A shaking incubator of 82 kg stands on a low base. This leg holds up one corner; three corners have it, and the fourth has a levelling foot.
- Above: the mitred corner of two rails, each 50 mm wide and with edges rounded to 3 mm, with their underside 90 mm above the bench. The leg's centre is 23 mm from both outer faces of the frame.
- Below: a steel foot plate 54 mm square and 6.35 mm thick, with an 8 mm vent hole in its middle, on a 2 mm rubber pad.
- Weight: if the machine rocks onto two feet, 402 N on one leg.
- Shaking: up to 134 N sideways at bench level, turning round 400 times a minute. One leg may have to take all of it.
- Surroundings: wiped with detergent and 70% ethanol.
- Needed: 1800 a year.

Plate and pad take 8.35 mm of the 90 mm under the rails, so the leg is 81.65 mm long. I saw it from square S235 tube, which needs only two straight cuts and welds readily to rail and plate. It is powder-coated with the whole base, and the foot plate's hole vents the welded-up tube in the oven.

The section is 40 × 40 mm with a 2 mm wall. Centred 23 mm from the frame's outer faces, it leaves a 3 mm ledge outside and more inside on the 50 mm rails. The outside ledge is the rails' rounded edge: 2 mm out from the leg it has curved away by 0.8 mm, and the weld has to fill that too. The foot plate projects 7 mm all round. Both ends therefore have room for a fillet weld. A 50 mm tube would overhang the frame's outer faces by 2 mm and leave no ledge there.

The load doesn't decide the size. 134 N at a lever of 90 mm bends the top of the leg with 12 N m, and over about 3600 mm³ that is 3 MPa. When the force points to a corner of the tube, only about 2600 mm³ resist it, and the stress is 4.6 MPa. The weight adds 402 / 297 = 1.4 MPa.

CAD program (build123d, mm):

```python
"""Leg, upright; z = 0 is its lower end, on the foot plate, 8.35 mm above the bench."""

from build123d import *

BASE_H = 120
RAIL_H = 30
TUBE_WALL = 2
TUBE_R = 3
LEG_W = 40
PLATE_T = 6.35
PAD_T = 2
LEG_L = BASE_H - RAIL_H - PLATE_T - PAD_T
length = LEG_L

with BuildPart() as leg:
    with BuildSketch():
        RectangleRounded(LEG_W, LEG_W, TUBE_R)
        RectangleRounded(LEG_W - 2 * TUBE_WALL, LEG_W - 2 * TUBE_WALL, TUBE_R - TUBE_WALL, mode=Mode.SUBTRACT)
    extrude(amount=length)

result = leg.part
```
